Please design the outer side plate of the rocking frame that carries a rover's front and middle wheels on one side. The year's need is 1,000. Datum: the frame's pivot, x forward, z up, mm.

It turns on a 5 mm bush, 3.4 long between clamped faces. The axles are at (-46, -46) and (46, -46). At each, a gear motor lies flat against the plate and points at the pivot. Along each motor from its axle come a 4 mm locating peg at 11, two M3 screws 17.5 apart at 20.5, and a hook at 32, 1.2 proud of the 22.5 wide case. Wheel hubs of 8.7 diameter turn round the axles, inside 60 mm tyres.

A light spring, 1.2 N at most, pulls on a post with an M3 screw at (-62.2, -53.7). Either axle may take 14 N over a bump.

With 3.4 mm between the bush's faces, a 3 mm sheet turns freely with 0.4 mm to spare. I take acrylic and laser-cut it.

Two limbs, 26 mm wide, meet at a right angle in a disc of 13 mm radius round the 5.25 mm pivot hole. The inner corner has a 2 mm radius. Each limb narrows to a 9 mm radius round its axle, well inside the tyre's outline.

Each motor has a 4.5 mm peg hole and two 3.2 mm screw holes, so this plate sets its position. Windows of 27 x 13 mm clear the hooks. A bump puts 14 x cos 45° = 9.9 N across a limb and as much along it. Beside a window, each of the two 6.5 mm strips takes half the cross force and bends by itself: 4.95 x 13.5 = 67 N mm on 21 mm³, or 3.2 MPa. The limb's bending at mid-window, 9.9 x 38.5 = 381 N mm over the 19.5 mm between the strips' middles, adds 19.5 N on 19.5 mm², or 1.0 MPa, and the force along the limb adds 0.25 MPa. That is 4.4 MPa in all, where acrylic breaks at some 70 MPa.

The spring's post lies 18 mm beyond the middle axle. A rounded ear, 10 mm wide, reaches out to it and leaves 3.4 mm of sheet round the screw hole. The 10.4 mm axle hole is cut through limb and ear together.

The model, in FreeCAD:

```python
"""Outer bogie, drawn flat: the frame's pivot (the knee) is the origin, x is forward, y is the brief's z, and z runs through the sheet."""

import math
import FreeCAD as App
import Part
from FreeCAD import Vector

SHEET = 3  # extruded acrylic to ISO 7823-2, 2.85 to 3.15 thick
M3_HOLE = 3.2  # ISO 273 fine
MOTOR_SCREW_X, MOTOR_SCREW_PITCH = 20.5, 17.5
PEG_X = 11
LEG_W, LEG_TIP_R, LEG_TAPER = 26, 9, 16
HUB_HOLE, PEG_HOLE = 10.4, 4.5
MOTOR_WINDOW_FROM, MOTOR_WINDOW_L, MOTOR_WINDOW_W = 25, 27, 13
LEG_SLOPE = 45
BOGIE_LEG = 65
BOGIE_POST_ALONG, BOGIE_POST_ACROSS, EAR_R = 82, 6, 5  # from the knee along the middle leg
PIVOT_HOLE = 5.25


def polar(radius, angle, centre=(0, 0)):
    return centre[0] + radius * math.cos(math.radians(angle)), centre[1] + radius * math.sin(math.radians(angle))


def turned(point, angle):
    return polar(point[1], angle + 90, polar(point[0], angle))


def station(axle, angle):
    return App.Placement(Vector(*axle), App.Rotation(Vector(0, 0, 1), angle))


def plate_from(curves):
    wire = Part.Wire([curve.toShape() for curve in curves])
    return Part.Face(wire).extrude(Vector(0, 0, SHEET))


def hole(diameter, x, y):
    return Part.makeCylinder(diameter / 2, SHEET, Vector(x, y, 0))


MIDDLE_LEG, FRONT_LEG = 180 + LEG_SLOPE, -LEG_SLOPE  # from the knee
MIDDLE_AXLE, FRONT_AXLE = polar(BOGIE_LEG, MIDDLE_LEG), polar(BOGIE_LEG, FRONT_LEG)
BOGIE_EAR = turned((BOGIE_POST_ALONG, -BOGIE_POST_ACROSS), MIDDLE_LEG)
STATIONS = station(MIDDLE_AXLE, MIDDLE_LEG - 180), station(FRONT_AXLE, FRONT_LEG + 180)


def leg_outline():
    """The points of a limb from its axle at the origin along +x, round its tip from flank to flank."""
    flank = math.degrees(math.atan2(LEG_W / 2, LEG_TAPER) + math.acos(LEG_TIP_R / math.hypot(LEG_TAPER, LEG_W / 2)))
    return [
        Vector(LEG_TAPER, LEG_W / 2),
        Vector(*polar(LEG_TIP_R, flank)),
        Vector(-LEG_TIP_R, 0),
        Vector(*polar(LEG_TIP_R, -flank)),
        Vector(LEG_TAPER, -LEG_W / 2),
    ]


def motor_cutouts():
    """For a TT gear motor that lies from its axle at the origin along +x. An outer plate locates it."""
    window = Part.makeBox(MOTOR_WINDOW_L, MOTOR_WINDOW_W, SHEET, Vector(MOTOR_WINDOW_FROM, -MOTOR_WINDOW_W / 2, 0))
    corners = [e for e in window.Edges if e.BoundBox.ZLength > SHEET / 2]
    return Part.makeCompound([
        hole(HUB_HOLE, 0, 0),
        hole(PEG_HOLE, PEG_X, 0),
        hole(M3_HOLE, MOTOR_SCREW_X, -MOTOR_SCREW_PITCH / 2),
        hole(M3_HOLE, MOTOR_SCREW_X, MOTOR_SCREW_PITCH / 2),
        window.makeFillet(1, corners),
    ])


def bogie_blank():
    """Two limbs at a right angle; the knee is the origin."""
    middle, front = [[place.multVec(p) for p in leg_outline()] for place in STATIONS]
    knee_back = Vector(*polar(LEG_W / 2, MIDDLE_LEG - 90))
    knee_front = Vector(*polar(LEG_W / 2, FRONT_LEG + 90))
    crotch = Vector(0, -LEG_W / 2 / math.cos(math.radians(LEG_SLOPE)))
    blank = plate_from([
        Part.LineSegment(knee_back, middle[0]),
        Part.LineSegment(middle[0], middle[1]),
        Part.Arc(middle[1], middle[2], middle[3]),
        Part.LineSegment(middle[3], middle[4]),
        Part.LineSegment(middle[4], crotch),
        Part.LineSegment(crotch, front[0]),
        Part.LineSegment(front[0], front[1]),
        Part.Arc(front[1], front[2], front[3]),
        Part.LineSegment(front[3], front[4]),
        Part.LineSegment(front[4], knee_front),
        Part.Arc(knee_front, Vector(0, LEG_W / 2), knee_back),
    ])
    middle_of_edge = crotch + Vector(0, 0, SHEET / 2)
    return blank.makeFillet(2, [e for e in blank.Edges if e.CenterOfMass.distanceToPoint(middle_of_edge) < 0.01])


def ear():
    """A slot from the middle axle to the spring's post."""
    along = math.degrees(math.atan2(BOGIE_EAR[1] - MIDDLE_AXLE[1], BOGIE_EAR[0] - MIDDLE_AXLE[0]))
    a, b, c = [Vector(*polar(EAR_R, along + turn, MIDDLE_AXLE)) for turn in (90, 180, 270)]
    d, e, f = [Vector(*polar(EAR_R, along + turn, BOGIE_EAR)) for turn in (-90, 0, 90)]
    return plate_from([Part.Arc(a, b, c), Part.LineSegment(c, d), Part.Arc(d, e, f), Part.LineSegment(f, a)])


plate = bogie_blank().fuse(ear()).removeSplitter()  # ear for the spring
for place in STATIONS:
    plate = plate.cut(motor_cutouts().transformed(place.toMatrix()))
plate = plate.cut(hole(PIVOT_HOLE, 0, 0))
plate = plate.cut(hole(M3_HOLE, *BOGIE_EAR))

result = plate
Part.show(result)
```
